This wall closes one whole side of an outdoor 19-inch cabinet and frames half of the door opening at front and rear. Datums are pad level and the wall's outer face.

- Body: 600 mm front to rear, 1,047 mm high.
- Openings: from 95 to 1,004 mm up, their edge 45 mm in from the outer face.
- A separate sill and header frame each opening below and above. Their lips meet the wall's at 92.3 and 1,006.7 mm up.
- Each door's seal presses on an edge 19.6 mm proud of the body's front or rear face. Rain that gets behind the door must run down beside the opening.
- Rack rails, 40 mm high, end against the wall's front and rear at 224.5 and 874.5 mm up and put 750 N on it.
- Cool air enters low down through at least 3,000 mm², rain kept out. A 320 by 160 mm screen sits behind, centred 237.5 mm up.

Outdoors all year; 4,000 a year.

Rain, door seal and rack load all meet at the wall's two upright edges, so the folds there do most of the work. Each edge turns in as a 45 mm jamb, then out to 19.6 mm, then back as an 11 mm lip. That makes a gutter 18 mm wide inside, and the seal presses on its lip. The jamb also gives the rack rails a flange to land on.

The wall is one sheet of 1.2 mm galvanised steel, powder coated after welding.

Air enters through 12 louvres in two columns. Their hoods stand 6 mm out and open downward. Each mouth is about 277 mm², so the wall has 3,300 mm². A turret punch forms the hoods with one small louvre tool, which a laser can't do, and the brake folds the edges afterwards. The louvres end 170 mm from the front and rear faces, well clear of the folds.

The part in FreeCAD (millimetres):

```python
"""Side wall. Outer face on y = 0; both upright edges fold into jamb, gutter and lip."""

import FreeCAD as App
import Part
from FreeCAD import Vector

T, R = 1.21, 1.5  # shell, 18 gauge
BEND = R + T
DEPTH, EAVE_Z = 600, 1037
DRIP = 10
BODY_H = EAVE_Z + DRIP
LOUVRE_L, LOUVRE_W = 65, 14
LOUVRE_H = 6
LOUVRE_ROWS, LOUVRE_PITCH, LOUVRE_COLUMNS, LOWEST_LIP = 6, 25, 195, 168
VENT_Z = LOWEST_LIP + ((LOUVRE_ROWS - 1) * LOUVRE_PITCH + LOUVRE_W) / 2
DOOR_H, DOOR_EDGE, DOOR_GAP, DOOR_BOTTOM = 945, 20, 5, 77
DOOR_Z = DOOR_BOTTOM + DOOR_H / 2
GASKET_T = 6
SQUEEZE = 0.3
JAMB = 45
LIP = 11
DOOR_LAP = 18
OPEN_H = DOOR_H - 2 * DOOR_LAP
SILL_Z = DOOR_Z - OPEN_H / 2
GUTTER = DOOR_GAP + DOOR_EDGE - T - GASKET_T * (1 - SQUEEZE)


def rounded_block(width, y, leg, height, r):
    """Block from y to leg, its two upright edges at y rounded."""
    block = Part.makeBox(width, leg - y, height, Vector(-width / 2, y, 0))
    edges = [
        e for e in block.Edges
        if e.BoundBox.ZLength > height / 2 and e.BoundBox.YMax < y + r
    ]
    return block.makeFillet(r, edges)


def channel(width, leg, height, t=T, r=R):
    """Upright U channel by its outside sizes: its back lies on the x axis."""
    inside = rounded_block(width - 2 * t, t, leg, height, r)
    return rounded_block(width, 0, leg, height, r + t).cut(inside)


def prism(points, direction):
    """Closed polygon through the points, extruded along direction."""
    return Part.Face(Part.makePolygon(points + points[:1])).extrude(direction)


def louvre():
    """Hood on z = 0, open toward -y."""
    ends = prism(
        [
            Vector(-LOUVRE_L / 2, -LOUVRE_W, 0),
            Vector(LOUVRE_L / 2, -LOUVRE_W, 0),
            Vector(LOUVRE_L / 2 - LOUVRE_H, -LOUVRE_W, LOUVRE_H),
            Vector(-LOUVRE_L / 2 + LOUVRE_H, -LOUVRE_W, LOUVRE_H),
        ],
        Vector(0, 2 * LOUVRE_W, 0),
    )
    return prism(
        [
            Vector(-LOUVRE_L / 2, -LOUVRE_W / 2, 0),
            Vector(-LOUVRE_L / 2, LOUVRE_W / 2, 0),
            Vector(-LOUVRE_L / 2, -LOUVRE_W / 2, LOUVRE_H),
        ],
        Vector(LOUVRE_L, 0, 0),
    ).common(ends)


def louvres(depth):
    """All hoods, set back from the outer face by depth."""
    hood = louvre().rotated(Vector(0, 0, 0), Vector(1, 0, 0), 90)
    lowest = VENT_Z - (LOUVRE_ROWS - 1) * LOUVRE_PITCH / 2
    return [
        hood.translated(Vector(x, depth, lowest + row * LOUVRE_PITCH))
        for x in (-LOUVRE_COLUMNS / 2, LOUVRE_COLUMNS / 2)
        for row in range(LOUVRE_ROWS)
    ]


lip = DEPTH / 2 + GUTTER - T / 2
part = channel(DEPTH, JAMB - BEND, BODY_H)

# Gutters beside the openings; their lips run on to those of sill and header
gutter = channel(GUTTER + T, LIP, OPEN_H).rotated(Vector(0, 0, 0), Vector(0, 0, 1), 180)
gutter_x = DEPTH / 2 + (GUTTER - T) / 2
for x in (-gutter_x, gutter_x):
    part = part.fuse(gutter.translated(Vector(x, JAMB, SILL_Z)))
for x in (-lip, lip):
    part = part.fuse(
        Part.makeBox(
            T, LIP - BEND, OPEN_H + 2 * BEND,
            Vector(x - T / 2, JAMB - LIP, SILL_Z - BEND),
        )
    )

# Louvres
part = part.fuse(louvres(0)).cut(louvres(T))

result = part.removeSplitter()
Part.show(result)
```
